A floor robot uses this first reduction gear in three small gearboxes, 150,000 a year in all, each time turning on a fixed 2 mm steel pin between two 5 mm thrust faces at least 9.2 mm apart. An acetal motor pinion with 12 teeth of module 0.5 and a profile shift of +0.35 drives it at 15 mm centre distance and must be slowed 4:1; it drives in turn an acetal gear of module 0.6 with a shift of −0.35, which has 48 teeth at 18 mm in two of the boxes and 30 teeth at 12.6 mm in the third. It runs at up to 2,400 rpm, greased, and a jam loads it with 0.065 N m.

The ratio and the centre distances set the teeth: a wheel of 48 teeth in module 0.5, and on it a pinion of 12 teeth in module 0.6. Twelve teeth would be undercut without a shift, so the pinion has +0.35 and the wheel −0.35, which leaves the centre distances as they are.

Both mates are acetal, so this gear is PA6: unlike plastics wear less on each other. Moulding forms both sets of teeth in one piece. A jam puts 0.065 N m / 3.6 mm = 18 N on the small teeth, about 22 MPa over the 4.5 mm in mesh with a form factor of 0.3.

The gear is 9 mm long, 4 mm of it the wheel, and its 2.15 mm bore runs freely on the pin. A recess 1.8 mm deep thins the web. The gate lies in that recess, 4 mm from the axis, so its mark can't rub on a thrust face.

The part in build123d (millimetres):

```python
"""First gear."""

from math import acos, cos, degrees, pi, radians, sin, tan
from build123d import *

SIDES = (1, -1)  # left, right
DRAFT = 0.6
SHIFT = 0.35
FACE = 4
STACK = 9
GEAR_BORE = 2.15
WEB_DEPTH = 1.8  # of the recess under a compound gear
FIRST = ((0.5, 48, -SHIFT), (0.6, 12, SHIFT))


def toward(point, length, angle):
    return (point[0] + length * cos(radians(angle)), point[1] + length * sin(radians(angle)))


def tip_radius(gear):
    return gear[0] * (gear[1] / 2 + 1 + gear[2])


def disc(radius, at=(0, 0)):
    with BuildSketch() as outline:
        with Locations(at):
            Circle(radius)
    return outline.sketch


def polygon(points, radius=0.0):
    if sum(a[0] * b[1] - a[1] * b[0] for a, b in zip(points, [*points[1:], points[0]])) < 0:
        points = points[::-1]
    with BuildSketch() as outline:
        Polygon(*points, align=None)
        if radius:
            fillet(outline.vertices(), radius)
    return outline.sketch


def prism(outline, z0, z1, draft=DRAFT):
    """The outline, true to size at z0, drawn to z1. It narrows by the draft on its way, or widens if that is negative."""
    solid = Solid.extrude(Pos(0, 0, z0) * outline.faces()[0], (0, 0, z1 - z0))
    if not draft:
        return solid
    flanks = [face for face in solid.faces() if abs(face.normal_at().Z) < 0.5]
    return solid.draft(flanks, Plane((0, 0, z0), z_dir=(0, 0, z1 - z0)), draft)


def flat(outline, z0, z1):
    return prism(outline, z0, z1, 0)


def turned(profile, at=(0, 0)):
    """A profile of (radius, z), or its sketch, revolved about an upright axis."""
    section = polygon(profile) if isinstance(profile, list) else profile
    return Solid.revolve(Plane.XZ.location * section.faces()[0], 360, Axis.Z).translate((*at, 0))


def bore(at, diameter, mouth, bottom, draft=0.0):
    """A pin's or bush's hole with its lead-in."""
    lead, end = 0.3 if bottom > mouth else -0.3, diameter / 2 - abs(bottom - mouth) * tan(radians(draft))
    return turned([(0, mouth), (diameter / 2 + 0.3, mouth), (diameter / 2, mouth + lead), (end, bottom), (0, bottom)], at)


def gear_outline(module, teeth, shift):
    """Involute teeth of 20 degrees, each thinner by 0.08 module; one tooth lies on +x."""
    pressure = radians(20)
    base, tip, root = module * teeth / 2 * cos(pressure), tip_radius((module, teeth, shift)), module * (teeth / 2 - 1.25 + shift)

    def flank(radius, side, k):
        roll = acos(min(base / radius, 1))
        half = (pi / 2 + 2 * shift * tan(pressure) - 0.08) / teeth + tan(pressure) - pressure - tan(roll) + roll
        return toward((0, 0), radius, 360 * k / teeth + side * degrees(half))

    foot, edges = max(root, base), []
    for k in range(teeth):
        edges += [Edge.make_three_point_arc(*(flank(radius, side, k) for radius in (foot, (foot + tip) / 2, tip))) for side in SIDES]
        edges += [Edge.make_line(flank(root, side, k), flank(foot, side, k)) for side in SIDES if foot > root]
        edges += [Edge.make_line(flank(tip, -1, k), flank(tip, 1, k)), Edge.make_line(flank(root, 1, k), flank(root, -1, k + 1))]
    return Face(Wire(edges))


def web(gear, hub, z0, z1):
    """The recess between a wheel's hub and its rim."""
    return flat(disc(tip_radius(gear) - 2.25 * gear[0] - 1.6) - disc(hub / 2), z0, z1)


def compound_gear(wheel, small):
    with BuildPart() as gear:
        extrude(gear_outline(*wheel), amount=FACE, dir=(0, 0, 1))
        extrude(gear_outline(*small), amount=STACK, dir=(0, 0, 1))
        add([web(wheel, 5.4, 0, WEB_DEPTH), bore((0, 0), GEAR_BORE, 0, STACK)], mode=Mode.SUBTRACT)
    return gear.part


result = compound_gear(*FIRST)
```
